The robot's camera turret turns on an upright spindle, and this gear drives it. One each, 120 a year.

Datum: the lower end face of the spindle's lower bearing, on its axis. Below it the spindle is 20 mm thick for 24 mm, with a flat for a set screw 18 mm down. The bearing's inner ring is 28.8 mm outside and may be touched; the outer one may not. A fixed plate with a 33 mm hole reaches 3 mm below the datum.

The motor's pinion has 20 teeth of module 1 at 20°, 8 mm wide, from 6.5 to 14.5 mm down, on an axis 40 mm away. The motor can put 3.8 N m on the gear at peak, and the turret turns at 70°/s. A fixed Hall switch, 25 mm from the axis with its nose 16 mm down, must sense one position: the camera looking ahead, when the spindle's flat faces straight away from the switch. It runs without oil, under cover from the rain.

An axis distance of 40 mm with 20 teeth of module 1 asks for 60 teeth, a ratio of 3:1. At 3.8 N m the teeth carry 3.8 / 0.030 = 127 N. Over 8 mm of width that is under 40 MPa at the root, so 6061-T6 is strong enough and light. The blank is turned and the teeth hobbed, thinned a little for backlash.

Above the teeth a 28 mm collar, 6.5 mm long, passes the plate's hole and rests on the bearing's inner ring only. It sets the gear's height without a shim. Below them a 34 mm hub, 9.5 mm long, fills the spindle to its end and takes an M4 set screw over the flat.

A 4 mm magnet is glued into a blind seat in the lower face, 25 mm from the axis and opposite the set screw. It passes the switch with a gap of 1.5 mm once in each turn.

The model, in CadQuery:

```python
"""Pan gear."""

import math
import cadquery as cq

GEAR_BORE = 20
HOME_R = 25
MAGNET = (4, 2)
MODULE = 1
GEAR_TEETH = 60
GEAR_W = 8
GEAR_DROP = 6.5

DRILL_POINT = 0.3
GEAR_HUB = (34, 9.5)
GEAR_COLLAR = 28
SET_SCREW = 4
SET_SCREW_Z = GEAR_DROP + GEAR_W + 3.5
MAGNET_SEAT = (-HOME_R, 0, -GEAR_DROP - GEAR_W)


def blind(place, d, deep):
    """A hole drilled upwards, with the drill's point."""
    return (
        cq.Workplane("XZ", origin=place)
        .polyline([(0, -0.5), (d / 2, -0.5), (d / 2, deep), (0, deep + DRILL_POINT * d)])
        .close()
        .revolve(360, (0, 0, 0), (0, 1, 0))
    )


BACKLASH = 0.08


def spur(teeth, z, width):
    """Involute teeth at 20 degrees."""
    pitch, angle = MODULE * teeth / 2, math.radians(20)
    base, root, tip = pitch * math.cos(angle), pitch - 1.25 * MODULE, pitch + MODULE

    def flank(r, side, k):
        roll = math.acos(min(base / r, 1))
        a = 2 * math.pi * k / teeth + side * ((math.pi * MODULE / 2 - BACKLASH) / 2 / pitch + math.tan(angle) - angle - math.tan(roll) + roll)
        return r * math.cos(a), r * math.sin(a)

    wheel = cq.Workplane("XY", origin=(0, 0, z)).moveTo(*flank(root, -1, 0))
    for k in range(teeth):
        if k:
            wheel = wheel.lineTo(*flank(root, -1, k))
        wheel = (
            wheel.threePointArc(flank(pitch, -1, k), flank(tip, -1, k))
            .lineTo(*flank(tip, 1, k))
            .threePointArc(flank(pitch, 1, k), flank(root, 1, k))
        )
    return wheel.close().extrude(width)


def make_pan_gear():
    gear = (
        spur(GEAR_TEETH, -GEAR_DROP - GEAR_W, GEAR_W)
        .faces(">Z").workplane(origin=(0, 0, 0))
        .circle(GEAR_COLLAR / 2).extrude(GEAR_DROP)
        .faces("<Z").workplane(origin=(0, 0, 0))
        .circle(GEAR_HUB[0] / 2).extrude(GEAR_HUB[1])
        .faces("<Z").workplane(origin=(0, 0, 0))
        .hole(GEAR_BORE)
    )
    screw = (
        cq.Workplane("YZ", origin=(0, 0, -SET_SCREW_Z))
        .circle(SET_SCREW / 2)
        .extrude(GEAR_HUB[0] / 2 + 1)
    )
    return gear.cut(screw).cut(blind(MAGNET_SEAT, MAGNET[0] + 0.1, MAGNET[1]))


result = make_pan_gear()
```
